Design the cover behind the battery of a spraying quadcopter; it keeps rain and spray off the power board. 2,000 a year.

Positions in mm from the ground below the craft's centre, y aft, z up:
- Bay rim at z 506 through (0, 430), (±110, 410), (±200, 348), with screws at (±96, 402).
- Side beams, 30 wide, at x ±185. Their tops slope down 12° toward the tail and take one screw each at y 187, z 534.
- Battery, 250 wide, from y 119 to 245, top at z 537. It lifts straight up by a handle in its top, many times a day, with a gloved hand.
- A splash wall on the cross beam reaches z 555 at y 258 and must stay inside the cover.
- An arm's hinge bracket stands on each side, from x ±194 outward, and reaches z 531 at y 330. The cross beam between them reaches z 521 at y 314. The cover's rim must pass over both.

The opened tank lids lie on the cover. It sees full sun.

The cover has to shelter the board yet leave the battery's way up free. So it is a U in plan: a hood behind the pack, with a wing along each side to the beams. Its front wall stands near y 252, about 7 mm behind the battery.

ASA stands the sun, and a 2.5 mm moulded shell is enough for a cover that carries only the open lids. The facets fall away from about z 604 at the front of the hood to the rim at z 506. That clears the splash wall and sheds water aft.

The rim steps up to z 536 and so passes over the cross beam, but not over the brackets. At x 197, y 330 the sloping facet lies at z 526, 5 mm under the bracket's top, so the step cuts a gap in it from x ±183 outward. The bracket stands out there, and rain gets in beside it. On both sides the facet's corner at (199, 304, 551) must move aft to y 338, and the upper end of the rim's slope from y 330 to 335. Then the rim passes over the bracket with over 3 mm to spare.

A notch 188 mm wide, sloping at 45°, is sunk in the hood's front edge. It gives a gloved hand room behind the battery's handle.

Each wing dips in a round well to the sloping beam, so its screw pulls on a flat seat. Two more wells take the tail screws. All screw holes are moulded, and the front wall has 1.5° of draft.

The part in build123d (millimetres):

```python
"""Rear cover."""

from math import radians, tan
from build123d import *

SIDES = (1, -1)
CUT = Mode.SUBTRACT
WALL = 2.5
DRAFT = 1.5
MID_Z = 538
SLOPE = 12
BEAM_X = 185
BEAM_H = 70
TAIL_RIM = 506
WING_RIM = 536
TAIL_SCREWS = [(96, 402)]
TAIL_TIP, TAIL_CORNER, TAIL_SIDE = (0, 430, TAIL_RIM), (110, 410, TAIL_RIM), (200, 348, TAIL_RIM)
REAR_COVER = [((0, 255, 604), (102, 255, 604), (110, 322, 594)), ((102, 255, 602), (199, 198, 559), (199, 302, 551)), (TAIL_TIP, TAIL_CORNER, (110, 322, 594)),
              (TAIL_CORNER, TAIL_SIDE, (199, 304, 551)), ((201, 198, TAIL_RIM), (201, 348, TAIL_RIM), (199, 198, 559)), ((0, 200, 566), (199, 200, 566), (199, 180, 546)), ((199, 198, 555), (199, 302, 547), (195, 198, 561))]
REAR_COVER_BACK = [(0, 252), (156, 252), (168, 238), (168, 180), (260, 180)]
WING_SCREW = 184  # along the beam
NOTCH_W, NOTCH_AT, NOTCH_SLOPE = 188, (0, 254, 578), 45  # in the rear cover, for the hand that lifts the battery
BACK_GAP, BACK_RISE = 3, 130  # so high over the rim at z 506, the leaning front wall would lie this gap inside the plan REAR_COVER_BACK


def spot(place, x=0.0, y=0.0, z=0.0):
    return (place * Pos(x, y, z)).position


def each(frames, places):
    return [frame * place for frame in frames for place in places]


BEAMS = [Pos(s * BEAM_X, 0, MID_Z) * Rot(-SLOPE, 0, 0) for s in SIDES]
WING_SEATS = each(BEAMS, [Pos(0, WING_SCREW, BEAM_H / 2 + WALL)])
TAIL_SEATS = [Pos(s * x, y, TAIL_RIM + WALL) for x, y in TAIL_SCREWS for s in SIDES]


def outline(corners, plane=Plane.XY):
    """A sketch through corners (x, y) or (x, y, radius)."""
    with BuildSketch(plane) as sketch:
        Polygon(*[c[:2] for c in corners], align=None)
        for x, y, radius in (c for c in corners if len(c) > 2):
            fillet(sketch.vertices().sort_by_distance((x, y, 0))[0], radius)
    return sketch.sketch


def both_sides(half):
    """The corners of an outline that is alike left and right."""
    return [*half, *[(-c[0], *c[1:]) for c in reversed(half) if c[0]]]


def panel(place, width, length, radius=0.0, inset=0.0):
    """A sketch of a rectangle with round corners."""
    with BuildSketch(Plane(place)) as sketch:
        if radius > inset and radius:
            RectangleRounded(width - 2 * inset, length - 2 * inset, radius - inset)
        else:
            Rectangle(width - 2 * inset, length - 2 * inset)
    return sketch.sketch


def raised(sketch, height, draft=0.0, mode=Mode.ADD):
    """Extrudes a sketch, backward if the height is negative; with draft it narrows on its way."""
    for face in sketch.faces():
        extrude(face if height > 0 else -face, abs(height), taper=draft, mode=mode)


def block(x0, x1, y0, y1, z0, z1, place=Location(), mode=Mode.ADD):
    with Locations(place * Pos((x0 + x1) / 2, (y0 + y1) / 2, (z0 + z1) / 2)):
        Box(abs(x1 - x0), abs(y1 - y0), abs(z1 - z0), mode=mode)


def peg(places, d, height, draft=0.0, mode=Mode.ADD):
    """Round pegs of diameter d at their places, backward if the height is negative."""
    places = places if isinstance(places, list) else [places]
    with Locations(*[place * Rot(0 if height > 0 else 180, 0, 0) * Pos(0, 0, abs(height) / 2) for place in places]):
        if draft:
            Cone(d / 2, d / 2 - abs(height) * tan(radians(draft)), abs(height), mode=mode)
        else:
            Cylinder(d / 2, abs(height), mode=mode)


def faceted(facets, inset=0.0):
    """A convex body, alike left and right, whose faces lie `inset` inside the facets."""
    corners = [Vector(c) for facet in facets for c in facet]
    middle = Vector(0, sum(c.Y for c in corners), sum(c.Z for c in corners)) / len(corners)
    with BuildPart() as body:
        with Locations(middle):
            Box(700, 700, 700)
        for a, b, c in (map(Vector, facet) for facet in facets):
            out = (b - a).cross(c - a).normalized()
            out *= 1 if out.dot(a - middle) > 0 else -1
            for s in SIDES if abs(out.X) > 1e-6 else (1,):
                split(bisect_by=Plane((s * a.X, a.Y, a.Z), z_dir=(s * out.X, out.Y, out.Z)).offset(-inset), keep=Keep.BOTTOM)
    return body.part


BEAM_TOP = Plane(BEAMS[0] * Pos(0, 0, BEAM_H / 2))


def screw_wells(seats, inset):
    """Scallops in a cover for its screws' heads."""
    peg([p * Pos(0, 0, -inset) for p in seats], 7 + 2 * inset, 70, -1, CUT)


def rear_cover_body(inset):
    with BuildPart() as part:
        add(faceted(REAR_COVER, inset))
        with BuildSketch(Plane.XY.offset(TAIL_RIM + BACK_RISE)) as battery_room:
            Polygon(*both_sides([*REAR_COVER_BACK[1:], (260, -200)]), align=None)
            offset(amount=inset + BACK_GAP, kind=Kind.INTERSECTION)
        raised(battery_room.sketch, -150, DRAFT, CUT)
        split(bisect_by=Plane.XY.offset(TAIL_RIM - 10))
        screw_wells(TAIL_SEATS, inset)
        raised(panel(Pos(NOTCH_AT) * Rot(NOTCH_SLOPE, 0, 0) * Pos(0, 0, -inset), NOTCH_W + 2 * inset, 120), 40, -10, CUT)
        with BuildPart(mode=CUT):
            peg([Pos(p.position) * Pos(0, 1, -8) for p in WING_SEATS], 10 + 2 * inset, 60, -4)
            split(bisect_by=BEAM_TOP.offset(WALL - inset))
    return part.part


def under_rear_cover():
    """All that lies under the rim, which steps up over the brackets and the cross beam."""
    with BuildPart() as part:
        block(-400, 400, 0, 700, 300, TAIL_RIM)
        extrude(outline([(0, 400), (0, WING_RIM), (330, WING_RIM), (345, TAIL_RIM + 3), (346, 400)], Plane.YZ), 400, both=True)
        with BuildPart(mode=CUT):
            peg([Pos(p.position) * Pos(0, 1, 6) for p in WING_SEATS], 16, -14, 4)
            split(bisect_by=BEAM_TOP)
    return part.part


with BuildPart() as part:
    add(rear_cover_body(0))
    add(rear_cover_body(WALL), mode=CUT)
    add(under_rear_cover(), mode=CUT)
    peg(TAIL_SEATS, 3.3, -WALL, mode=CUT)
    peg([Pos(spot(p, z=-WALL / 2)) * Pos(0, 0, 4) for p in WING_SEATS], 3.8, -8, 1, CUT)

result = part.part
```
